Seal the seam between a joint housing and its plastic cap, to IP54, against dust and splashes.

The housing is a tube, 162 mm outside and 152 mm inside, with its end cut flat at 14° to square. The cap has a ledge parallel to that cut, which covers diameters from 155.5 to 163.6 mm, seen along the tube. Screwed down on its posts, the cap leaves a gap of 1.35 mm between ledge and rim, measured square to the cut. The three screws are far apart and the cap is thin, so the seal must not push hard.

The cap is opened now and then for service, and the seal should spring back. Indoors, some oil mist and warmth from the electronics. 1,000 pieces a year.

A soft push and a flat seat call for closed-cell EPDM foam. Solid rubber would bow the thin cap between its screws. I take 2 mm sheet: pressed to 1.35 mm it is squeezed by a third, enough to follow small waves in paint and plastic and still recover. Oil slowly swells EPDM, so the strip is renewed at service if it has gone soft.

The tube is cut at a slant, so its rim is an ellipse. The outside is 162 mm one way and 162 / cos 14° = 167 mm the other; a round ring would hang off the rim. The inside follows a 156 mm round in the same way, so the strip is about 3 mm wide. That keeps it on the 5 mm rim and wholly under the ledge.

A steel-rule die cuts it from sheet in one stroke. There are no screw holes, as the screws stand inside the seal.

CAD program (OpenSCAD, mm):

```openscad
// Shoulder gasket.

$fn = 360;

SLANT = 14;  // of the caps' rims
GASKET = 2;  // closed-cell EPDM foam
GASKET_WIDE = 3;
d = 162;

// A round of diameter d, as the slanted plane cuts it.
module rim_outline(d) {
    scale([1 / cos(SLANT), 1])
        circle(d = d);
}

linear_extrude(height = GASKET)
    difference() {
        rim_outline(d);
        rim_outline(d - 2 * GASKET_WIDE);
    }
```
